- Drives a robot wrist gear from a motor shaft: 5.2 N m at peak, reversing, up to 4,500 rpm, in gear oil.
- Mating gear fixes the teeth: 14, normal module 1.25, pressure angle 20 degrees, right-hand helix 20 degrees, profile shift +0.5, face width 18 mm.
- Datum: the end of the shaft's nose. The teeth lie from 3 to 21 mm ahead of it.
- Shaft nose: tempered steel, 15 mm outside. Its bore is 11 mm ±0.0055, ground for 14.5 mm, then 8 H9 from 15 to 23 mm deep.
- A 15 mm lip seal must already be on the shaft when this part goes in.
- No angular position is needed.
- One a motor, 3,000 a year.

With roots at 16.7 mm there is too little steel for a bore and a key, so the pinion is solid and carries its own shank. I turn it from 16MnCr5, hob the teeth, case-harden it all over and grind the shank.

The shank is 11.02 mm. Even at the loosest limits it grips by about 0.01 mm, roughly 46 MPa, which carries some 14 N m at a friction of 0.12. Behind it a knurled tip, 8.08 mm across, cuts into the softer shaft and locks the turn a second time. Neither needs clocking.

At peak torque the teeth bend the shank with 8.1 N m at the mouth of the socket, about 61 MPa. That is where a groove would hurt, so the 3 mm neck has an R2 fillet and no undercut. The only relief groove lies between shank and knurl, deep in the bore.

The part in CadQuery (millimetres):

```python
"""Pinion. z = 0 is the free end of the teeth and Z runs into the shaft, whose nose ends at z = 21.

SHAFT_NOSE_X and PINION_X are stations along the shaft, counted from the motor's flange face.
"""

import math
import cadquery as cq

LEAD_IN = 0.5
SHAFT_NOSE_X = -17
RELIEF_W = 1.5
RELIEF_DEPTH = 0.3
PINION_W, PINION_X = 18, -38
MODULE, PINION_TEETH, HELIX = 1.25, 14, 20
SHIFT, PRESSURE_ANGLE, BACKLASH = 0.5, 20, 0.06
SHANK_D, SHANK_L, SHANK_GRIP, NECK_FILLET = 11, 15, 0.02, 2
KNURL_D, KNURL_L, KNURL_GRIP = 8, 7, 0.08
PITCH_D = MODULE * PINION_TEETH / math.cos(math.radians(HELIX))
TIP_D = PITCH_D + 2 * MODULE * (1 + SHIFT)


def polar(radius, angle):
    return (radius * math.cos(math.radians(angle)), radius * math.sin(math.radians(angle)))


def lean(length, draft):
    return length * math.tan(math.radians(draft))


def half_section(points):
    """A face of (radius, z) corners, to be revolved about Z."""
    return cq.Workplane("XZ").polyline(points).close()


SHANK_END = SHAFT_NOSE_X + SHANK_L - PINION_X
PINION_L = SHANK_END + KNURL_L
PINION_TWIST = math.degrees(lean(PINION_W, HELIX) / (PITCH_D / 2))
KNURL_RELIEF = (KNURL_D - 2 * RELIEF_DEPTH, SHANK_END, SHANK_END + RELIEF_W)


def pinion_outline(stock=0.0):
    """(radius, z) from the teeth to the knurled tip; stock stands on the ground shank."""
    shank, knurl = (SHANK_D + SHANK_GRIP) / 2 + stock, (KNURL_D + KNURL_GRIP) / 2
    return [(TIP_D / 2 - LEAD_IN, 0), (TIP_D / 2, LEAD_IN), (TIP_D / 2, PINION_W - LEAD_IN), (TIP_D / 2 - LEAD_IN, PINION_W), (shank, PINION_W),
            (shank, SHANK_END - 2 * (LEAD_IN + stock)), (shank - stock - LEAD_IN, SHANK_END), (knurl, SHANK_END), (knurl, PINION_L - 2 * LEAD_IN), (knurl - LEAD_IN, PINION_L)]


def pinion_section():
    """The involute teeth, square to the axis."""
    normal = math.radians(PRESSURE_ANGLE)
    across = math.atan(math.tan(normal) / math.cos(math.radians(HELIX)))
    base, root, top = PITCH_D / 2 * math.cos(across), TIP_D / 2 - 2.25 * MODULE, TIP_D / 2 + 0.1
    at_base = (math.pi / 2 + 2 * SHIFT * math.tan(normal)) / PINION_TEETH - BACKLASH / PITCH_D + math.tan(across) - across
    rolls = [math.sqrt((top / base) ** 2 - 1) * k / 5 for k in range(6)]
    side = [(base * math.hypot(1, t), math.degrees(at_base - t + math.atan(t))) for t in rolls]
    step, foot = 360 / PINION_TEETH, side[0][1] + 1
    section = cq.Workplane("XY").moveTo(*polar(root, -foot))
    for k in range(PINION_TEETH):
        up, down = [[polar(r, k * step + way * a) for r, a in side] for way in (-1, 1)]
        section = (
            section.lineTo(*up[0])
            .spline(up[1:], includeCurrent=True)
            .lineTo(*down[-1])
            .spline(down[-2::-1], includeCurrent=True)
            .lineTo(*polar(root, k * step + foot))
            .threePointArc(polar(root, (k + 0.5) * step), polar(root, (k + 1) * step - foot))
        )
    return section.close()


d, start, end = KNURL_RELIEF
blank = half_section([(0, 0), *pinion_outline()[:4], (0, PINION_W)]).revolve()
shaft = half_section([(0, PINION_W), *pinion_outline()[4:], (0, PINION_L)]).revolve()
relief = half_section([(d / 2, start), (SHANK_D, start), (SHANK_D, end), (d / 2, end)]).revolve()

result = (
    pinion_section()
    .twistExtrude(PINION_W, PINION_TWIST)
    .intersect(blank)
    .union(shaft)
    .edges(cq.selectors.NearestToPointSelector((0, 0, PINION_W)))
    .fillet(NECK_FILLET)
    .cut(relief)
)
```
